An operator switches a 400 V breaker with this piece and may push its tip with 150 N. It rides on a steel yoke that may be live: a 1.5 mm web whose outer face lies 35.3 mm from the pivot, 17 mm long in the direction of swing, with four 3.2 mm holes at 11.4 across by 10.6 along. A 2 mm lever comes up through a 3.5 mm slot along the web's middle line. The knob swings from 18 degrees on the ON side to 12.2 on the other, through a cover opening 14.5 wide and 39 long, 42.5 to 44.5 mm above the pivot and centred 4.3 mm toward ON; the space behind it is 18 mm wide. The opening must stay closed at ON and at OFF, which is 10 degrees past upright. Yearly need: 100,000.

The handle is the insulation between a hand and live steel, so it is one plastic moulding with no metal through it. Glass-filled PA6, V0 grade, gives the stiffness and can be hot staked.

Four 3 mm pegs pass through the yoke's holes and are formed into heads. With 150 N at the tip, 29.9 mm above the web, the far pair holds 4,485 / 13.8 = 325 N, or 23 MPa in each peg.

A curved skirt, 2 mm thick with an outer radius of 42, closes the cover's opening at ON and OFF. At 17.4 mm wide it laps the opening by 1.45 mm a side. Two ribs and a saddle carry the knob's load down to the web.

The knob tapers from 13.2 x 11.2 to 12 x 8 mm and ends 65.2 mm from the pivot. A core from below keeps its walls between about 2 and 3.5 mm, so it doesn't sink. A 3.5 mm groove in the saddle clears the lever.

CAD program (CadQuery, mm):

```python
"""Handle. About the yoke's pivot, the knob along z."""

from math import cos, radians, sin, tan
import cadquery as cq

DRAFT = 1
SHEET = 1.5
LEVER_T = 2
TENON_D = 3
KNOB_TOP = 65.2
YOKE_TOP = 35.3
SKIRT_R = 42
SKIRT_W = 17.4
YOKE_WEB, PEGS = 17, (11.4, 10.6)


def polar(length, angle):
    return (length * cos(radians(angle)), length * sin(radians(angle)))


def level(z):
    return cq.Workplane("XY", origin=(0, 0, z))


def rounded(width, height, radius):
    return cq.Sketch().rect(width, height).vertices().fillet(radius)


knob_base = SKIRT_R - 2
knob = (
    level(knob_base)
    .placeSketch(
        rounded(13.2, 11.2, 1.5),
        rounded(12, 8, 1.5).moved(cq.Location(cq.Vector(0, 0, KNOB_TOP - knob_base))),
    )
    .loft()
    .faces(">Z")
    .edges()
    .fillet(1)
)

# skirt
skirt = (
    cq.Workplane("YZ")
    .moveTo(*polar(SKIRT_R - 2, 43.5))
    .lineTo(*polar(SKIRT_R, 43.5))
    .threePointArc(polar(SKIRT_R, 88.25), polar(SKIRT_R, 133))
    .lineTo(*polar(SKIRT_R - 2, 133))
    .threePointArc(polar(SKIRT_R - 2, 88.25), polar(SKIRT_R - 2, 43.5))
    .close()
    .extrude(SKIRT_W / 2, both=True)
)

# saddle, side ribs and bosses
depth = SKIRT_R - YOKE_TOP
rib_x = SKIRT_W / 2 - 1.1
ribs = level(SKIRT_R).pushPoints([(-rib_x, 0), (rib_x, 0)]).rect(1.8, 60).extrude(-depth, taper=DRAFT)
saddle = level(SKIRT_R).rect(SKIRT_W - 0.4, 9).extrude(-depth, taper=DRAFT)
bosses = level(SKIRT_R).rarray(*PEGS, 2, 2).circle(4.2 / 2).extrude(-depth, taper=DRAFT)
saddle = (
    saddle.union(ribs)
    .union(bosses)
    .intersect(cq.Workplane("YZ").circle(SKIRT_R - 1).extrude(SKIRT_W / 2, both=True))
)

# hot staked
pegs = level(YOKE_TOP).rarray(*PEGS, 2, 2).circle(TENON_D / 2).extrude(-SHEET)
heads = level(YOKE_TOP - SHEET).rarray(*PEGS, 2, 2).circle(4.4 / 2).extrude(-1.1)

# core
core_h = KNOB_TOP - 2.5 - YOKE_TOP
core = (
    level(YOKE_TOP)
    .placeSketch(rounded(7.6, 4.6, 0.7 + core_h * tan(radians(DRAFT))))
    .extrude(core_h, taper=DRAFT)
)

# clears the lever
slot = level(YOKE_TOP).rect(LEVER_T + 1.5, YOKE_WEB).extrude(1.5, taper=DRAFT)

result = skirt.union(saddle).union(knob).union(pegs).union(heads).cut(core).cut(slot)
```
